Pulling a plug in the belly makes this unmanned aircraft's propeller safe. The aircraft lands upside down, often in rain. We need the housing for that plug's socket, behind a small clip-in door.

Heights are above the flat belly, which curves up by as much as 5 mm toward the door's front edge.
- Door: 50 × 42 mm, flush in a 1.2 mm skin with a 0.4 mm gap. It needs a ledge to rest on.
- Door catches: an arm 12 mm wide on each 42 mm side, centred 5 mm aft of the side's middle, 44.6 mm apart outside, with a 0.8 mm barb that hooks 11 mm up. A thumbnail lifts the rear edge, in a notch 14 mm wide and 2 mm deep at its middle.
- Socket: 13 × 27 mm, mouth 20 mm up, flange glued 7 mm behind the mouth.
- At least 15 mm for a finger on each long side of the plug.
- Room inside the wing: 40 mm high.
- 1,000 a year.

Rain matters most after landing, when the housing opens upward. I make it a closed cup with the socket on a pedestal that stands 5.4 mm above the cup's floor. About 6 ml can seep past the door before water reaches the contacts, and it runs out when the aircraft is turned over.

The cup is 45 × 37 mm inside, which leaves 16 mm for a finger on each side of the plug. Because it is smaller than the door, its edge forms a 2.5 mm ledge all round. A rim follows the curved skin and is glued to its inside. Pockets in the end walls hold the door's barbs, with material added behind them, and a relief at the rear makes room for the thumbnail.

The pockets are undercuts, so a mould would need slides. Sintered nylon makes the cup in one piece without tooling. Walls are 1.6 mm.

The model, in CadQuery:

```python
"""Arming well. A cup that opens downward under the square cover, with the cover's ledge and catches. It sheds rain in flight, and lies uppermost after a landing;
then the socket stands on a pedestal above what the cover's seam lets in, and the cup empties as the aircraft is turned over.
x runs to port from the aircraft's middle, y aft, and z up in flight from the socket's mouth, which is 20 above the flat belly."""

import cadquery as cq

SEAM = 325
CENTRE_SKIN = 1.2
BOND, LIP = 0.1, 0.08  # glue line, and each skin's share of the one between them
BELLY = 20
PLAN = [(0, 18, 611), (160, 26, 600), (SEAM, 54, 548), (450, 85, 492)]
LOWER = [(0, 0), (0, 0.35), (0.015, 0.8), (0.045, 1), (0.08, 1), (0.17, 1), (0.44, 1), (0.65, 1), (0.76, 1), (0.89, 0.5), (1, 0)]
HATCH_R = 3
FLOOR_Z = -BELLY + CENTRE_SKIN + BOND
SQUARE_COVER = (196, 246, 48, 90)
COVER_LAP = 3.5
ARMING_Z, ARMING_PLUG, ARMING_FLOOR, NAIL_NOTCH = 0, (13, 27), 7, (14, 4)  # under the square cover, with 16 for a finger on each side of the plug
COVER_LEDGE = 2.5
COVER_ARMS = (68, 80)
COVER_CATCH_Z = -9
WELL_WALL = 1.6


def steps(a, b, count):
    return [a + (b - a) * k / count for k in range(count + 1)]


def grown(box, by):
    return box[0] - by, box[1] + by, box[2] - by, box[3] + by


def middle(box):
    return (box[0] + box[1]) / 2, (box[2] + box[3]) / 2


def block(box, z0, z1, radius=0):
    """A block from x0 to x1 and y0 to y1, with its upright edges rounded."""
    body = cq.Workplane("XY", origin=(*middle(box), z0)).rect(box[1] - box[0], box[3] - box[2]).extrude(z1 - z0)
    return body.edges("|Z").fillet(radius) if radius else body


def station(x):
    """Leading edge and trailing edge at x, on fair curves through PLAN."""
    k = max(i for i, row in enumerate(PLAN[:-1]) if row[0] <= x)
    h = PLAN[k + 1][0] - PLAN[k][0]
    t = (x - PLAN[k][0]) / h

    def slope(i, c):
        near = PLAN[max(i - 1, 0):i + 2]
        rates = [(b[c] - a[c]) / (b[0] - a[0]) for a, b in zip(near, near[1:])]
        widths = [b[0] - a[0] for a, b in zip(near, near[1:])]
        return 0 if i == 0 else sum(r * w for r, w in zip(rates, widths[::-1])) / sum(widths)

    return [(1 + 2 * t) * (1 - t) ** 2 * PLAN[k][c] + t * (1 - t) ** 2 * h * slope(k, c)
            + t * t * (3 - 2 * t) * PLAN[k + 1][c] + t * t * (t - 1) * h * slope(k + 1, c) for c in (1, 2)]


def contour(x, depth):
    """Poles of the lower line of the aerofoil at x, that far under the outer face."""
    lead, trail = station(x)
    high = BELLY - CENTRE_SKIN - LIP
    inner = [cq.Vector(0, lead + CENTRE_SKIN + u * (trail - lead - CENTRE_SKIN), LIP + v * high) for u, v in LOWER]
    legs = [(b - a).normalized() for a, b in zip(inner, inner[1:])]
    poles = []
    for point, before, after in zip(inner, [legs[0], *legs], [*legs, cq.Vector(0, 1, 0)]):
        way = (before + after).normalized()
        if point is inner[-1] or abs(point.z - LIP - high) < 1e-9:
            out = cq.Vector(0, 0, 1)
        else:
            out = cq.Vector(0, -way.z, way.y) * (1 / way.dot(before))
        point = point + out * (CENTRE_SKIN - depth)
        poles.append((point.y, -point.z))
    return poles


def on_curve(poles, t):
    """The point at t on the clamped cubic B-spline with these poles."""
    knots = [0] * 3 + list(range(len(poles) - 2)) + [len(poles) - 3] * 3
    first = min(int(t), len(poles) - 4)
    near = poles[first:first + 4]
    for r in (1, 2, 3):
        for j in range(3, r - 1, -1):
            i = first + j
            a = (t - knots[i]) / (knots[i + 4 - r] - knots[i])
            near[j] = tuple((1 - a) * p + a * q for p, q in zip(near[j - 1], near[j]))
    return near[3]


def height(x, y, depth=0):
    """z of the lower surface at (x, y), that far under the outer face."""
    poles = contour(x, depth)
    low, high = 0, len(poles) - 3
    for _ in range(30):
        mid = (low + high) / 2
        low, high = (mid, high) if on_curve(poles, mid)[0] < y else (low, mid)
    return on_curve(poles, low)[1]


def closed(first, last):
    """A wire from two curves that run the same way, joined at their ends by straight lines."""
    return cq.Wire.assembleEdges([first, cq.Edge.makeLine(first.endPoint(), last.endPoint()),
                                  last, cq.Edge.makeLine(last.startPoint(), first.startPoint())])


def patch(box, outer, inner):
    """A curved slab that follows the wing over a rectangle, between two depths."""
    spots = steps(box[2] - 1, box[3] + 1, 8)
    sections = [closed(*[cq.Edge.makeSpline([cq.Vector(x, y, height(x, y, depth)) for y in spots], parameters=list(range(9)))
                         for depth in (outer, inner)])
                for x in steps(box[0] - 1, box[1] + 1, 4)]
    return cq.Workplane(obj=cq.Solid.makeLoft(sections))


def above_cover(box, top, depth):
    """A post that stands on the belly, from that far under its outer face."""
    return block(box, -BELLY - 1, top).cut(patch(grown(box, 1), -8, depth))


def nail_notch(by=0):
    x, y = middle(SQUARE_COVER)[0], SQUARE_COVER[3]
    return block((x - NAIL_NOTCH[0] / 2, x + NAIL_NOTCH[0] / 2, y - NAIL_NOTCH[1] / 2 - by, y + NAIL_NOTCH[1] / 2), -BELLY - 1, FLOOR_Z + 0.7, 1.9)


rim, way = grown(SQUARE_COVER, COVER_LAP), grown(SQUARE_COVER, -COVER_LEDGE)
catches, centre = (COVER_ARMS[0] - 1, COVER_ARMS[1] + 1), middle(SQUARE_COVER)
plug = (centre[0] - ARMING_PLUG[0] / 2, centre[0] + ARMING_PLUG[0] / 2, centre[1] - ARMING_PLUG[1] / 2, centre[1] + ARMING_PLUG[1] / 2)

well = (
    patch(rim, CENTRE_SKIN + BOND, CENTRE_SKIN + 1.6)
    .intersect(block(rim, -40, 20, HATCH_R + COVER_LAP))
    .union(above_cover(grown(way, WELL_WALL), ARMING_FLOOR, CENTRE_SKIN + 0.8))
    .union(above_cover((way[0] - 3, way[1] + 3, catches[0] - 2, catches[1] + 2), COVER_CATCH_Z + 7, CENTRE_SKIN + 0.9))
    .cut(block(way, -40, ARMING_FLOOR - WELL_WALL, 1))
    .cut(block((way[0] - 1.4, way[1] + 1.4, *catches), COVER_CATCH_Z, COVER_CATCH_Z + 5))
    .cut(nail_notch(2))
    .union(block(grown(plug, WELL_WALL), ARMING_Z, ARMING_FLOOR, 1))
    .cut(block(grown(plug, BOND), -BELLY, BELLY))
)

result = well
```
